The slow shaft of a conveyor gearbox carries a chain sprocket outside and the last gear wheel inside.

Measured from the shoulder behind the sprocket, z = 0, inwards:

- Sprocket end: 30 mm, 60 mm long, for an 8 x 7 x 50 mm key, with an M10 thread in its end.
- Lip seal for a 35 mm shaft, z 5 to 15.
- Ball bearing 35x72x17, z 18.5 to 35.5, fitted from the sprocket's end over the seal's place.
- Gear wheel: hub z 56 to 98, bore 36 mm, keyway for a 10 x 8 x 36 mm key. It is slid on from the inner end.
- Loose spacer, 30 mm bore, z 98 to 103, then a ball bearing 30x62x16 to z 119.
- Load: 360 Nm at 26 rpm, with 4,000 N sideways at the middle of the sprocket end.
- 5,000 a year.

The sprocket's keyway governs the strength. It leaves a 26 mm circle, where 360 Nm gives 104 MPa in torsion and 4,000 N at 25 mm adds 58 MPa in bending. Combined, that is 190 MPa before the keyway's notch effect, with the bending reversing at each turn, so I choose 42CrMo4.

The shaft is turned from bar, its round-ended keyways are milled, and the seats are ground. Shallow reliefs at the shoulders let the grinding wheel run out.

A 44 mm collar from z 35.5 to 56 stops the front bearing on one side and the gear wheel on the other. The wheel's seat is 36.04 mm, for a shrink fit that helps the key. It ends 1 mm inside the hub, so the spacer clamps on the wheel and not on the shaft's step.

The seal's track is 34.95 mm, under the bearing's seat of 35.007, so the bearing passes without scratching it. The track is to be hardened against the lip.

The model, in build123d:

```python
"""Output shaft."""

from collections import namedtuple
from math import cos, radians, tan
from build123d import *

Gear = namedtuple("Gear", "teeth module helix shift width")  # helix: + is right-handed
Wheel = namedtuple("Wheel", "gear bore hub_d hub_from hub_to key web", defaults=[0])  # the hub's ends count from the middle of the teeth
Key = namedtuple("Key", "width height length in_shaft in_hub")  # DIN 6885 A
Bearing = namedtuple("Bearing", "bore outside width cup", defaults=[0])  # cup: the width of a taper roller bearing's outer ring
Screw = namedtuple("Screw", "d pitch length head_d head_h socket clear")
Shaft = namedtuple("Shaft", "start steps grooves keys")  # steps (d, end), grooves (d, from, width), keys (key, d, middle)
B6206, B6207 = Bearing(30, 62, 16), Bearing(35, 72, 17)
OUTPUT_SEAL = Bearing(35, 72, 10)
KEY_3 = Key(10, 8, 36, 5, 3.3)
OUTPUT_KEY = Key(8, 7, 50, 4, 3.3)
DRAFT = 1
TIGHT = 0.04
K5 = 0.007
SNUG = 0.012
EDGE = 0.5
RELIEF = 2
RELIEF_DEPTH = 0.2
SHIFT = 0.3
WHEEL_3 = Wheel(Gear(58, 1.75, -15, -SHIFT, 42), 36, 56, -21, 21, KEY_3, web=16)
MESH_3_AT = 77
B6207_AT = 18.5
B6206_AT = 103
OUTPUT_D, OUTPUT_LENGTH, CENTRE_SCREW = 30, 60, Screw(10, 1.5, 20, 13, 0, 0, 0)  # IEC shaft end, DIN 332 centre hole
TRACK_D, CENTRE_HOLE = OUTPUT_SEAL.bore - 0.05, 4  # the bearing passes freely over the seal's track; the seats are ground between centres
CHAMFERS = {**dict.fromkeys((12, 14, 15, 18, 20, 24, 25, 28, 32, 36, 44, 55), EDGE), 30: 2, 35: 1}  # by diameter
SPACER = Bearing(B6206.bore, 40, B6206_AT - MESH_3_AT - WHEEL_3.hub_to)


def relief(d, shoulder, side):
    """The groove at a shoulder, for a ground seat that lies on that side of it."""
    return d - 2 * RELIEF_DEPTH, shoulder - RELIEF * (side < 0), RELIEF


COLLAR_FROM, COLLAR_TO, SEAT_END = B6207_AT + B6207.width, MESH_3_AT + WHEEL_3.hub_from, B6206_AT - SPACER.width - 1
OUTPUT_SHAFT = Shaft(
    -OUTPUT_LENGTH,
    [(OUTPUT_D + K5, 0), (TRACK_D, B6207_AT), (B6207.bore + K5, COLLAR_FROM), (44, COLLAR_TO), (WHEEL_3.bore + TIGHT, SEAT_END), (B6206.bore + K5, B6206_AT + B6206.width)],
    [relief(OUTPUT_D, 0, -1), relief(B6207.bore, B6207_AT, -1), relief(B6207.bore, COLLAR_FROM, -1), relief(WHEEL_3.bore, COLLAR_TO, 1), relief(B6206.bore, SEAT_END, 1)],
    [(OUTPUT_KEY, OUTPUT_D, -OUTPUT_LENGTH / 2), (KEY_3, WHEEL_3.bore, MESH_3_AT)])


def turned(points):
    """The solid of an (r, z) outline about z."""
    with BuildPart() as part:
        with BuildSketch(Plane.XZ):
            Polygon(*points, align=None)
        revolve(axis=Axis.Z)
    return part.part


def tube(bore, outside, z0, z1):
    return turned([(bore / 2, z0), (outside / 2, z0), (outside / 2, z1), (bore / 2, z1)])


def cone(d, z0, z1, angle=DRAFT):
    """A cone, d across at z0, that narrows toward z1; here the countersink at the end's thread."""
    return turned([(0, z0), (d / 2, z0), (d / 2 - abs(z1 - z0) * tan(radians(angle)), z1), (0, z1)])


def blind_hole(d, depth, core, drilled):
    """Down from z = 0: d wide to depth, then the drill's own size and its point."""
    step = [(d / 2, -depth), (core / 2, -depth)] if core < d else []
    return turned([(0, 1), (d / 2, 1), *step, (core / 2, -drilled), (0, -drilled - 0.3 * core)])


def thread_depths(screw, grip):
    """How deep a blind hole is tapped and drilled for a screw that first passes through grip."""
    tapped = round(screw.length - grip + 1.5 * screw.pitch + 0.5)
    return tapped, tapped + 2 * screw.pitch


def tapped_hole(screw, grip):
    tapped, drilled = thread_depths(screw, grip)
    return blind_hole(screw.d, tapped, round(screw.d - screw.pitch, 1), drilled)


def shaft_contour(shaft):
    """(r, z) along a stepped shaft; a step has its chamfer where it stands above its neighbour."""
    points, z = [], shaft.start
    sizes = [0, *(d for d, end in shaft.steps), 0]
    for before, (d, end), after in zip(sizes, shaft.steps, sizes[2:]):
        edge = CHAMFERS.get(round(d), 0)
        points += [(d / 2 - edge, z), (d / 2, z + edge)] if edge and before < d - 2 * edge else [(d / 2, z)]
        points += [(d / 2, end - edge), (d / 2 - edge, end)] if edge and after < d - 2 * edge else [(d / 2, end)]
        z = end
    return points


def make_shaft(shaft, centres=()):
    """A stepped shaft with its grooves and keyways, and centre holes in the ends that centres names (-1, 1)."""
    with BuildPart() as part:
        add(turned([(0, shaft.start), *shaft_contour(shaft), (0, shaft.steps[-1][1])]))
        for way in centres:
            end = shaft.steps[-1][1] if way > 0 else shaft.start
            add(turned([(0, end), (CENTRE_HOLE / 2, end), (0, end - way * CENTRE_HOLE * cos(radians(30)))]), mode=Mode.SUBTRACT)
        for d, z, width in shaft.grooves:
            add(tube(d, d + 8, z, z + width), mode=Mode.SUBTRACT)
        for key, d, middle in shaft.keys:
            with BuildSketch(Plane.YZ.offset(d / 2 - key.in_shaft)):
                with Locations((0, middle)):
                    SlotOverall(key.length, key.width - 2 * SNUG, rotation=90)
            extrude(amount=key.height, mode=Mode.SUBTRACT)
    return part.part


with BuildPart() as part:
    add(make_shaft(OUTPUT_SHAFT, [1]))
    with Locations(Location((0, 0, -OUTPUT_LENGTH), (180, 0, 0))):
        add([tapped_hole(CENTRE_SCREW, 0), cone(CENTRE_SCREW.head_d, 0, -4, 30)], mode=Mode.SUBTRACT)

result = part.part
```
